- Two posts of a rack must not sway sideways. One of these parts joins them low down at the rear and another at the top.
- The posts' rear faces lie in one plane, each 35 wide, with their centrelines 1015 mm apart and 980 mm clear between them.
- Each face offers two M8 threads for each of the two parts, on its centreline and 50 mm apart vertically.
- Between the posts there is 30 mm of free depth ahead of that plane, before the rails. Behind it, 70 mm is free.
- Nothing may rise above the posts, which end 55 mm above the midpoint between the upper bolts.
- Load: a 250 N sideways push at 1.7 m makes 425 N m. If the rails give no help, each of the four tie ends takes 106 N m.
- Indoors, oily air. 1000 a year.

The load bends the tie in the plane of the posts' rear faces, so height counts. The part reaches up to the posts' top, 55 mm above the bolts' midpoint, and as far below it: 110 mm in all. It is laser-cut from 2 mm S235, with 20 mm flanges folded along the top and bottom to keep the thin sheet from buckling. They point forward into the free depth, so the back is flat.

The flanges stop 5 mm short of each post. Beyond them the sheet runs on as flat ears, to 1050 mm overall, which lie on the posts' faces and cover their width.

An ear is about 100 high. Through its two 10 mm holes it has some 2,800 mm³ of section modulus, so 106 N m gives 38 MPa. Each bolt takes 106 / 0.05 = 2.1 kN, close to what its clamping friction holds. Without help from the rails, the joint could slip within its hole clearance.

The part in build123d (millimetres):

```python
"""Rear tie, drawn lying down: x runs from post to post and y is vertical in the rack.
The flat back is at z = 0, one sheet thickness behind the posts' rear faces; the flanges point to -z, forward."""

from build123d import *

SHEET = 2
RELIEF_R, CORNER_R = 1, 2
NOTCH = 2 * SHEET + 1.2  # a relief reaches past the bend
BOLT_HOLE = 10
SPAN = 980
POST_W = 35
SIDE_X = (SPAN + POST_W) / 2
TIE_L, TIE_H, TIE_D, TIE_BOLTS = SPAN + 2 * POST_W, 110, 20, (-25, 25)


def folded(points, t=SHEET):
    """Section of a folded sheet, from the corners of its middle line."""
    with BuildSketch() as section:
        with BuildLine():
            FilletPolyline(*points, radius=1.5 * t)
        trace(line_width=t)
    return section.sketch


def channel(width, depth):
    """Channel section by its outside sizes, legs down."""
    x = (width - SHEET) / 2
    return folded([(-x, -depth), (-x, -SHEET / 2), (x, -SHEET / 2), (x, -depth)])


def flange_corners(part):
    """The free corners of the flanges that hang from a face at z = 0."""
    return [e for e in part.edges() if round(e.length, 3) == SHEET and e.center().Z < -NOTCH - CORNER_R]


with BuildPart() as tie:
    with BuildSketch(Plane.YZ):
        add(channel(TIE_H, TIE_D))
    extrude(amount=SPAN / 2 - NOTCH, both=True)
    with BuildSketch():  # flat ears lie on the posts' rear faces
        RectangleRounded(TIE_L, TIE_H - 2 * NOTCH, CORNER_R)
    extrude(amount=-SHEET)
    fillet(tie.edges().filter_by(Axis.Z).sort_by_distance((0, 0, 0))[:4], RELIEF_R)
    fillet(flange_corners(tie), CORNER_R)
    with Locations(*[(x, y) for x in (-SIDE_X, SIDE_X) for y in TIE_BOLTS]):
        Hole(BOLT_HOLE / 2)

result = tie.part
```
